Closes a motor's encoder to IP65 and carries its connector. Datum: the face that meets the base, and the shaft axis; 0° is the connector side.
- Base: 81 mm square, with a 74 mm ring 4.7 mm high that holds an O-ring.
- M3 threads in the base on a 90 mm circle, at 55° and every 90°. Heads of M4 screws, 7 mm across, stand on the same circle from 40°.
- Inside: a board 70.5 mm across, up to 23.6 mm from the datum; wires up to 29.5 mm.
- Receptacle: axis 15 mm from the datum, flange 38.1 mm square, M3 screws 29.36 mm apart, rear barrel 28.6 x 4.5 mm. Its flange sits at most 65 mm from the shaft axis.
- Its 1.0 mm gasket has 5.6 mm screw holes, and must be squeezed to 0.8 mm and no further. The shell needs an earth path.
- A six-way plug, 9 mm wide, passes through.
- 6,000 a year.

A drum, a side neck and a connector pad in one sealed piece suit a pressure die casting. It parts at the flange face, and one slide forms the pad and the neck's passage.

The drum is 79.6 mm across and 34 mm long with walls of about 3 mm, which leaves 31 mm of depth for board and wires. Its mouth is machined to 74 mm for 5 mm, so the O-ring seals on a cut surface. The 6 mm flange has four ears for the M3 screws and is cut away round the M4 heads.

The pad's face lies 58.5 mm from the axis. Four bare lands, 5.4 mm across, stand 0.8 mm above it and reach through the gasket's holes. They stop the squeeze at 0.8 mm, take the screws' force and earth the shell.

Below the pad a 29.2 mm recess, 4 mm deep, receives the barrel. The passage then narrows to about 24 mm, which still lets the plug through.

The part in CadQuery (millimetres):

```python
"""Encoder cover."""

from math import cos, radians, sin, tan
import cadquery as cq

STOCK = 0.5
LEAD_IN = 0.5
GASKET_GAP = 0.8
LAND_D = 5.4
TAP_DRILL = {3: 2.5, 4: 3.3, 5: 4.2, 8: 6.8}
CLEARANCE = {3: 3.4, 4: 4.5, 5: 5.5, 8: 9}
FRAME_AT = 16
FRAME_L = 113
HOUSING_AT = FRAME_AT + FRAME_L
HOUSING_L = 33
SEAT_H = 3
BASE_AT = HOUSING_AT + HOUSING_L + SEAT_H
BASE_W = 81
BASE_T = 10
BASE_CIRCLE = 90
COVER_SCREW_ANGLE = 55
BASE_RING_D = 74
COVER_AT = BASE_AT + BASE_T
COVER_D, COVER_L, COVER_FLANGE_T, COVER_WALL, COVER_DRAFT = 79.6, 34, 6, 3, 1
COVER_EAR, COVER_NOTCH, COVER_SEAT_L = 29.5, 23, 5  # the flange's corners are cut away round the base's screws
NECK_AT, NECK_D, NECK_FRONT_W, NECK_CLEAR = 190, 31, 35.6, 41.5
PAD_W, PAD_R, PAD_UNDERSIDE, PAD_TOP = 38, 4, 53, 58.5
NECK_BORE_D, NECK_SINK_D, NECK_SINK_DEPTH, PAD_THREAD = 24, 29.2, 4, (7, 9)
NECK_SILL = COVER_SEAT_L + 1  # the passage's front wall slopes up to here, clear of the O-ring's seat
NECK_BLEND = 1.5
NECK_CORING, NECK_CORING_X = (9, 23, 4.5), 48.5  # a pocket in the neck's front
SIGNAL_SHELL = (38.1, 29.36, 31.75, 28.6, 4.5, 1.6, ((3.6, 5), (8, 12)))
SIGNAL_SEAT = PAD_TOP + GASKET_GAP


def polar(radius, angle):
    return radius * cos(radians(angle)), radius * sin(radians(angle))


def circle_of(diameter, count, start=0):
    """Evenly spaced places on a pitch circle."""
    return [polar(diameter / 2, start + 360 * k / count) for k in range(count)]


def square_of(spacing):
    return [(x * spacing / 2, y * spacing / 2) for x, y in ((1, 1), (-1, 1), (-1, -1), (1, -1))]


def lean(depth, angle):
    """How far a drafted wall moves over its depth."""
    return depth * tan(radians(angle))


def outline(points):
    """A closed sketch through (u, v) points; a third number rounds that corner."""
    sketch = cq.Sketch().polygon([p[:2] for p in [*points, points[0]]])
    for x, y, radius in [p for p in points if len(p) == 3]:
        sketch = sketch.reset().vertices(cq.selectors.NearestToPointSelector((x, y, 0))).fillet(radius)
    return sketch.reset()


def turned(points):
    """A solid of revolution about Z, from (radius, z) points."""
    return cq.Workplane("XZ").placeSketch(outline(points)).revolve(360, (0, 0, 0), (0, 1, 0))


def crosswise(points, reach):
    """A prism through (x, z) points that reaches equally far to both sides."""
    return cq.Workplane("XZ", origin=(0, reach, 0)).placeSketch(outline(points)).extrude(2 * reach)


def tapped_hole(thread, depths):
    """A blind hole that goes down from z = 0 and ends in the drill's point."""
    r = TAP_DRILL[thread] / 2
    return turned([
        (0, 0), (thread / 2, 0), (thread / 2, -depths[0]), (r, -depths[0]),
        (r, -depths[1]), (0, -depths[1] - lean(r, 31)),
    ])


COVER_SCREWS = circle_of(BASE_CIRCLE, 4, COVER_SCREW_ANGLE)
NECK_Z = NECK_AT - COVER_AT
PAD_SCREWS = [(y, NECK_Z + z) for z, y in square_of(SIGNAL_SHELL[1])]  # across and along the cover


def cover_flange_outline():
    """Four ears, one for each screw, as (x, y, corner radius)."""
    half, points = BASE_W / 2, []
    corner = [(half, COVER_NOTCH, 1.5), (COVER_EAR - 2, COVER_NOTCH), (COVER_EAR - 2, COVER_EAR - 2), (COVER_EAR, COVER_EAR + 2, 2), (COVER_EAR, half, 2.5)]
    for _ in range(4):
        points += corner
        corner = [(-p[1], p[0], *p[2:]) for p in corner]
    return points


def cover_room():
    r, depth = BASE_RING_D / 2 - STOCK, COVER_L - COVER_WALL
    return turned([(0, -STOCK), (r + 0.1, -STOCK), (r - 0.6, depth, 1.5), (0, depth)])


def neck_core():
    """The neck's passage, down from the top of the pad as cast."""
    sink, bore, floor = NECK_SINK_D / 2, NECK_BORE_D / 2, -STOCK - NECK_SINK_DEPTH
    top, seat, mouth = PAD_TOP + STOCK, BASE_RING_D / 2, NECK_Z - bore - 0.4
    rise = (NECK_SILL - mouth) / (top + floor - 1 - seat)
    core = (
        cq.Workplane("XZ", origin=(top, 0, NECK_Z))
        .polyline([(0, 0), (0, sink + 0.3), (floor, sink), (floor - 1, bore + 0.4), (-PAD_TOP / 2, bore - 0.4), (-PAD_TOP / 2, 0)])
        .close()
        .revolve(360, (0, 0, 0), (1, 0, 0))
    )
    return core.cut(crosswise([(0, mouth), (top + floor - 2, mouth), (top + floor - 2, mouth + rise), (0, NECK_SILL + rise * seat)], bore + 1))


def encoder_cover_casting():
    """Parted at the flange's face; a slide forms the pad and the neck's passage."""
    front, rear, half = NECK_Z - PAD_W / 2, NECK_Z + PAD_W / 2, PAD_W / 2
    slope, neck_half = lean(PAD_W, COVER_DRAFT), NECK_FRONT_W / 2
    casting = turned([(0, 0), (COVER_D / 2, 0), (COVER_D / 2 - lean(COVER_L, COVER_DRAFT), COVER_L, 1.5), (0, COVER_L)])
    casting = casting.union(
        cq.Workplane("XY").placeSketch(outline(cover_flange_outline())).extrude(COVER_FLANGE_T, taper=COVER_DRAFT)
    )

    tangent = polar(NECK_D / 2, 8)
    neck = (
        cq.Workplane("YZ", origin=(BASE_RING_D / 2 - 8, 0, 0))
        .moveTo(-tangent[0], NECK_Z + tangent[1])
        .threePointArc((0, NECK_Z + NECK_D / 2), (tangent[0], NECK_Z + tangent[1]))
        .lineTo(neck_half, 0)
        .lineTo(neck_half - 0.2, front)
        .lineTo(-neck_half + 0.2, front)
        .lineTo(-neck_half, 0)
        .close()
        .extrude(PAD_UNDERSIDE + 10 - BASE_RING_D / 2)
        .edges("|X and <Z")
        .fillet(PAD_R - 0.5)
    )
    # the neck meets the cover's wall in a blend, above the flange
    casting = (
        casting.union(neck.cut(crosswise([(0, 0), (NECK_CLEAR, 0), (NECK_CLEAR + 0.2, front), (0, front)], PAD_W)))
        .edges(cq.selectors.BoxSelector(
            (BASE_RING_D / 2 - 7, -half, COVER_FLANGE_T + NECK_BLEND),
            (COVER_D / 2, half, NECK_Z + NECK_D / 2),
        ))
        .fillet(NECK_BLEND)
    )

    pad = [(half + slope / 2, 0), (half - slope / 2, rear, PAD_R), (slope / 2 - half, rear, PAD_R), (-half - slope / 2, 0), (0.1 - half - slope / 2, front, PAD_R - 0.5), (half + slope / 2 - 0.1, front, PAD_R - 0.5)]
    underside = [(PAD_UNDERSIDE - slope / 2, 0), (PAD_UNDERSIDE + slope / 2, rear), (0, rear), (0, front), (PAD_UNDERSIDE - slope / 2 + 0.1, front)]
    casting = casting.union(
        cq.Workplane("YZ", origin=(PAD_UNDERSIDE - 1, 0, 0))
        .placeSketch(outline(pad))
        .extrude(PAD_TOP - PAD_UNDERSIDE + 1)
        .cut(crosswise(underside, PAD_W))
    )

    # the blend between the neck and the pad's underside
    blend = (
        neck.union(crosswise([(PAD_UNDERSIDE - 1.5 * slope, -rear), (PAD_TOP, -rear), (PAD_TOP, rear), (PAD_UNDERSIDE + slope / 2, rear)], PAD_W))
        .edges(cq.selectors.BoxSelector(
            (PAD_UNDERSIDE - 3, -half - 1, front - 1),
            (PAD_UNDERSIDE + 1, half + 1, rear - 2),
        ))
        .fillet(NECK_BLEND)
        .intersect(
            cq.Workplane("YZ", origin=(PAD_UNDERSIDE - 2 * NECK_BLEND, 0, 0))
            .placeSketch(outline(pad[:4]))
            .extrude(3 * NECK_BLEND)
        )
    )
    casting = casting.union(blend)

    coring = (
        cq.Workplane("XY", origin=(NECK_CORING_X, 0, front))
        .placeSketch(cq.Sketch().rect(*NECK_CORING[:2]).vertices().fillet(1.5).reset())
        .extrude(NECK_CORING[2], taper=3)
    )
    return casting.cut(coring).cut(cover_room()).cut(neck_core())


seat = BASE_RING_D / 2
cover = encoder_cover_casting()
cover = cover.cut(turned([(0, 0), (seat + LEAD_IN, 0), (seat, LEAD_IN), (seat, COVER_SEAT_L), (0, COVER_SEAT_L)]))
cover = cover.cut(
    cq.Workplane("XY").pushPoints(COVER_SCREWS).circle(CLEARANCE[3] / 2).extrude(COVER_FLANGE_T)
)
cover = cover.union(
    cq.Workplane("YZ", origin=(PAD_TOP, 0, 0)).pushPoints(PAD_SCREWS).circle(LAND_D / 2).extrude(GASKET_GAP)
)
pad_hole = tapped_hole(3, PAD_THREAD).val()
cover = cover.cut(
    cq.Workplane("YZ", origin=(SIGNAL_SEAT, 0, 0))
    .pushPoints(PAD_SCREWS)
    .eachpoint(lambda loc: pad_hole.moved(loc), useLocalCoordinates=True)
)

result = cover
```
